A drone's outer wing has thin skins on a foam core and one round carbon spar. At intervals of 120 mm something must hand the skins' lift to that spar. This is the one 980 mm from the centreline.
- Spar: 16 mm, its axis 108 mm aft of the root's leading edge and 5.5 mm above the chord line. It must slide freely along its length, because the skins grow in the sun.
- Skins' inner faces at the spar: about 19.5 mm above the chord line and 10 mm below. The local chord is about 242 mm, and the wing tapers outward.
- The gap in the foam is 50 mm long fore and aft, centred on the spar; its width will suit the part.
- Load: about 18 N at 3 g.
- It is bonded to both skins.
- 200 a year, one shape for both wings.

The foam already supports the skins everywhere else, so a full-chord rib would be mostly dead weight. I keep just 44 mm of the section round the spar, which fits the gap with 3 mm free at each end.

It is laser-cut from 6 mm plywood. The thickness gives 44 × 6 mm of glue face on each skin and a bearing on the spar of 18 N/(16 × 6 mm) = 0.2 MPa, so a plain wooden hole will do. That hole is 16.3 mm: the spar slides in it and is not glued.

Its upper and lower edges follow the inside of the lined skins. I take the outline at the outboard face, where the tapering wing is thinnest, so a square-cut edge never pushes the skin out. About 6 mm of wood is left above the hole and 7 below.

The model, in FreeCAD:

```python
"""Outer rib C."""

import math
import FreeCAD as App
import Part
from FreeCAD import Vector

SEAT = 0.3  # play of the sliding spar in its laser-cut hole
THICK_PLY = 6
SKIN = 0.5
CLOTH_T = 0.25
RESIN = 0.17
WING_FIT = SKIN + CLOTH_T + 2 * RESIN  # ribs and cores lie so far under the wing's face
CHORD = 275
WING = ((610, 0, CHORD), (700, 1, 273), (780, 4, 270), (920, 13, 264), (1060, 28, 258), (1185, 48, 253), (1300, 72, 248),
        (1395, 97, 243), (1460, 120, 239), (1510, 145, 233), (1540, 170, 223), (1550, 190, 208))
THICKNESS, CAMBER, WING_EDGE = 0.13, 0.02, 1.15  # four-digit section, half the trailing edge
SPAR_Y = 108
SPAR_Z = 5.5
OUTER_SPAR_D = 16
BEARING_RIBS = (860, 980, 1100, 1220)
BEARING_RIB_L = 44
AILERON_Y = 215
COVE = 2.2


def solve(f, value, low, high):
    """Where the rising function f reaches value."""
    for _ in range(22):
        mid = (low + high) / 2
        low, high = (mid, high) if f(mid) < value else (low, mid)
    return (low + high) / 2


def fairing_curve(rows):
    """Steps and slopes of a smooth curve through rows that never overshoots them."""
    steps = [math.hypot(b[0] - a[0], max(abs(v - u) for u, v in zip(a[1:5], b[1:5]))) for a, b in zip(rows, rows[1:])]
    rates = [[(v - u) / h for u, v in zip(a, b)] for a, b, h in zip(rows, rows[1:], steps)]
    inner = ([2 * p * q / (p + q) if p * q > 0 else 0 for p, q in zip(a, b)] for a, b in zip(rates, rates[1:]))
    return steps, [rates[0], *inner, rates[-1]]


def along(rows, s):
    """The row that lies s along that curve."""
    (steps, slopes), k = fairing_curve(rows), 0
    while k < len(steps) - 1 and s > steps[k]:
        s, k = s - steps[k], k + 1
    t, h = s / steps[k], steps[k]
    a, b, c, d = (1 + 2 * t) * (1 - t) ** 2, t * (1 - t) ** 2 * h, t * t * (3 - 2 * t), t * t * (t - 1) * h
    return [a * u + b * p + c * v + d * q for u, v, p, q in zip(rows[k], rows[k + 1], slopes[k], slopes[k + 1])]


def run_to(rows, x):
    return solve(lambda s: along(rows, s)[0], x, 0, sum(fairing_curve(rows)[0]))


def chord_at(plan, x):
    return along(plan, run_to(plan, x))[1:]


def foil_side(plan, x, side, inset, end):
    """The upper (1) or lower (-1) line of the section at x, as y, z from the nose to end."""
    le, te = chord_at(plan, x)

    def on(s):
        half = 5 * THICKNESS * (0.2969 * math.sqrt(s) - 0.126 * s - 0.3516 * s ** 2 + 0.2843 * s ** 3 - 0.1036 * s ** 4)
        mean = CAMBER * ((0.8 * s - s * s) / 0.16 if s < 0.4 else (0.2 + 0.8 * s - s * s) / 0.36)
        return le + (te - le) * s, (te - le) * (half + side * mean) + WING_EDGE * s

    def moved(s):
        if s == 0:
            return le + inset, 0
        (y, z), (y2, z2) = on(s), on(s * 1.0001)
        length = math.hypot(y2 - y, z2 - z)
        return y + inset * (z2 - z) / length, side * (z - inset * (y2 - y) / length)

    s1 = solve(lambda s: moved(s)[0], end, 0.01, 1.05)
    steps = [1 - math.cos(math.pi * k / 36) for k in range(19)]
    points = [moved(s1 * f) for f in steps]
    return [*points[:-1], (end, points[-1][1])]


def flat_section(x, end):
    """The room between the wing's skins at x, laid on the XY plane."""
    upper, lower = (foil_side(WING, x, side, WING_FIT, end) for side in (1, -1))
    points = [Vector(y, z, 0) for y, z in upper[::-1] + lower[1:]]
    curve = Part.BSplineCurve()
    curve.interpolate(Points=points, Parameters=[float(k) for k in range(len(points))])
    return Part.Face(Part.Wire([curve.toShape(), Part.makeLine(points[-1], points[0])]))


COVE_Y = AILERON_Y - COVE
x = BEARING_RIBS[1]

section = flat_section(x + THICK_PLY, COVE_Y)
rib = section.extrude(Vector(0, 0, THICK_PLY))
rib = rib.common(Part.makeBox(BEARING_RIB_L, 60, THICK_PLY, Vector(SPAR_Y - BEARING_RIB_L / 2, SPAR_Z - 30, 0)))
rib = rib.cut(Part.makeCylinder((OUTER_SPAR_D + SEAT) / 2, THICK_PLY, Vector(SPAR_Y, SPAR_Z, 0)))

result = rib
Part.show(result)
```
